The four doors of our gas cabinet, two above two, seal against a frame. Design its horizontal middle member, 200 a year. Datum: centre of the front face; x right, z up, depth backward.

- It joins the side walls at x ±524.
- Door seals press on the front face in bands 26 to 35 mm above and below centre.
- Two middle rails sit in front, located by tabs 20 x 2 mm at x ±31.5 and ±491.5, z ±14, and fixed from behind. They carry the upper doors and the middle hinge pins of all four doors, at x ±505, 17.5 mm in front of the face.
- Door stays turn on vertical 8 mm pins at x ±345, depth 10, which serve an upper and a lower door. Each stay pulls with up to 1170 N right beside the rail, when an open door is forced against its stop: outward and forward, at 42° to the rail.
- Removable posts stand above and below, held by M4 screws in press-in nuts with 5.4 mm shanks, at x ±15, depth 11.
- Press-in M5 earth studs, above and below: x ±470, depth 10.
- Shelf strips begin at depth 35.

Everything here hangs on two surfaces: a flat front for seals and middle rails, and level faces above and below for pins, posts and studs. A channel gives both. I make it 90 mm high, so that the web reaches 10 mm beyond each seal band, with 20 mm legs pointing back. They hold the pins and screws near mid-depth and stay 15 mm clear of the shelf strips.

The material is 2 mm 304 stainless, and the stay pin tests it in bearing and in bending. Bearing is met: 1170 / (8 x 2) = 73 MPa of bearing in the nearer leg, about 76 MPa with the stay's overhang, below the sheet's yield of about 210 MPa. The pin runs through both legs, which keeps it upright. Its holes are 8.3 mm.

Bending sets the thickness. The stay's pull and the door's push on its hinge pin leave a couple of about 100 Nm near one end of the rail. Over 1048 mm that puts 96 N on the far wall, and 96 x 555 = 53 Nm on the rail at x 31.5, where the middle rail's last tabs leave it to itself. In 1 mm sheet the section modulus is only 231 mm³, and the legs' edges see about 230 MPa, above yield: a forced door can bend such a rail for good. The 2 mm sheet gives 443 mm³ and about 120 MPa. At x 15 the post nuts' holes leave about 350 mm³, and 96 x 539 = 52 Nm makes about 150 MPa, still below yield. The 2 mm sheet's bends end less than 2 mm from the stay pins' holes and would pull them out of round, so these are cut as 4 mm pilots and drilled to 8.3 mm after bending. The model has them at their finished size; the flat pattern for the laser must have the pilots.

Eight slots of 20.25 x 2.25 mm locate the middle rails' tabs, which are welded from behind, out of sight. These welds carry the doors, and they must close the slots all round, or gas leaks out between the seal bands. I ask the middle rails' designer for tabs 2 mm long instead of 1 mm, so that they end flush with the back of the 2 mm web, where the welds are laid. The nut holes are 5.4 mm and the stud holes 5 mm, the same in both legs.

Laser cutting places all holes in the flat; two bends and the drilling of the stay pins' holes finish the part. It is 1048 mm long, from wall to wall.

CAD program (OpenSCAD, mm):

```openscad
// Cross rail, from the centre of its front face: x points right, y down and z backward.

$fn = 96;

WIDTH = 1050;
RAIL = 30;
SHEET = 1;  // gauge of the side walls
STIFF = 2;  // gauge of this rail and of the middle rails
FRAME_Y = 27.5;
FRAME_D = 20;
CROSS_RAIL = 90;
POST_SCREWS = [[-15, 11], [15, 11]];
// tabs that set the middle rails in the cross rail
TAB_W = 20;
TAB_PITCH = 460;
TAB_PLAY = 0.25;
WALL_X = WIDTH / 2 - SHEET;
CENTRE_GAP = 4;
PIVOT_X = 505;
PIVOT_Y = 10;
STAY_FRAME = [-160, 27.5];
BOND_FRAME = [-35, STAY_FRAME[1]];
STAY_PIN_D = 8;
STAY_PLAY = 0.3;
RAIL_L = (WIDTH - CENTRE_GAP) / 2 - 4 * SHEET;
RAIL_X = (RAIL_L + CENTRE_GAP) / 2;
CLINCH_4 = [5.4, 7.9, 2];  // shank, body and height of M4 self-clinching nuts
SIDES = [-1, 1];
EPS = 0.01;

// Rectangle on the x axis with its two bottom corners rounded
module trough(w, h, r) {
    hull() {
        for (side = SIDES)
            translate([side * (w / 2 - r), r])
                circle(r);
        translate([-w / 2, r])
            square([w, h - r]);
    }
}

// Folded channel, open at the back and at both ends
module channel() {
    rotate([90, 0, 90])
        linear_extrude(2 * WALL_X, center = true)
            difference() {
                trough(CROSS_RAIL, FRAME_D, 2 * STIFF);
                translate([0, STIFF])
                    trough(CROSS_RAIL - 2 * STIFF, FRAME_D, STIFF);
            }
}

// Holes along y at [x, z] points
module flange_holes(points, d) {
    for (p = points)
        translate([p[0], 0, p[1]])
            rotate([90, 0, 0])
                cylinder(h = 2 * CROSS_RAIL, d = d, center = true);
}

difference() {
    channel();

    // Holes through both flanges; the stay pins' are cut as 4 mm pilots and drilled to size after bending
    flange_holes(
        [for (side = SIDES) [side * (PIVOT_X + STAY_FRAME[0]), PIVOT_Y + STAY_FRAME[1] - FRAME_Y]],
        STAY_PIN_D + STAY_PLAY
    );
    flange_holes(
        [for (side = SIDES) [side * (PIVOT_X + BOND_FRAME[0]), PIVOT_Y + BOND_FRAME[1] - FRAME_Y]],
        5
    );
    flange_holes(POST_SCREWS, CLINCH_4[0]);

    // Tab slots in the web
    for (side = SIDES, end = SIDES, edge = SIDES)
        translate([side * RAIL_X + end * TAB_PITCH / 2, edge * (RAIL - STIFF) / 2, STIFF / 2])
            cube([TAB_W + TAB_PLAY, STIFF + TAB_PLAY, STIFF + 2 * EPS], center = true);
}
```
